A steel bridge, 20 mm thick, spans a saw's vise. One end is bolted down. The other end has a straight slot, 16 mm wide, and lies over the moving jaw. Design the piece that holds this end down while the jaw slides along the slot.

Take the jaw's top face as zero. The bridge lies from 0.5 to 20.5 above it. The jaw has an M10 thread, 26 deep, under the slot's centre line.

A clamp cylinder pushes the bridge up with 6.9 kN, 175 mm from the bolted end. The clamp is used only on bundles at least 310 mm wide, and shut off for narrower stock. While it pushes, your piece stands at least 360 mm from that end, so it holds back up to 3.3 kN. Jaw and clamp close together; full force builds up only once both have stopped. Expect coolant and fine chips. We build 300 saws a year, with one piece in each.

The piece must stay tight on the jaw and yet leave the bridge free. A shouldered sleeve does both: an M10 screw through its 10.5 bore clamps it to the jaw, and the bridge never feels the screw.

The lower part is 15.5 in diameter, 0.25 clear on each side of the slot, and 21 long. The shoulder therefore stands 0.5 above the bridge, and chips or a slight tilt do not jam it. The shoulder is 26 across and 6 thick. Outside the slot it bears on about 143 mm², so 3.3 kN gives 23 N/mm².

A 15 mm neck above brings the length to 36, and an M10 x 55 screw then reaches 19 into the jaw.

All of it is round, so it is turned, drilled and parted off C45 bar in one chucking.

CAD program (build123d, mm):

```python
"""Bridge spacer. Holds the bridge down on the moving jaw, and slides in its slot."""

from build123d import *

BRIDGE_T = 20
SPACER_L = 36


def turned(profile, mode=Mode.ADD):
    """A profile of (radius, z) revolved about z."""
    with BuildSketch(Plane.XZ) as section:
        Polygon(*profile, align=None)
    revolve(section.sketch, Axis.Z, mode=mode)


def stepped(start, *steps, bore=0, lead=0.0):
    """A shaft or ring along z: each step is a diameter and the z at which it ends; lead chamfers both ends."""
    profile, z = [], start
    for d, end in steps:
        profile, z = profile + [(d / 2, z), (d / 2, end)], end
    if lead:
        first, last = profile[0][0], profile[-1][0]
        profile = [(first - lead, start), (first, start + lead), *profile[1:-1], (last, z - lead), (last - lead, z)]
    turned([(bore / 2, start), *profile, (bore / 2, z)])


with BuildPart() as p:
    stepped(0, (15.5, BRIDGE_T + 1), (26, BRIDGE_T + 7), (15, SPACER_L), bore=10.5, lead=0.5)

result = p.part
```
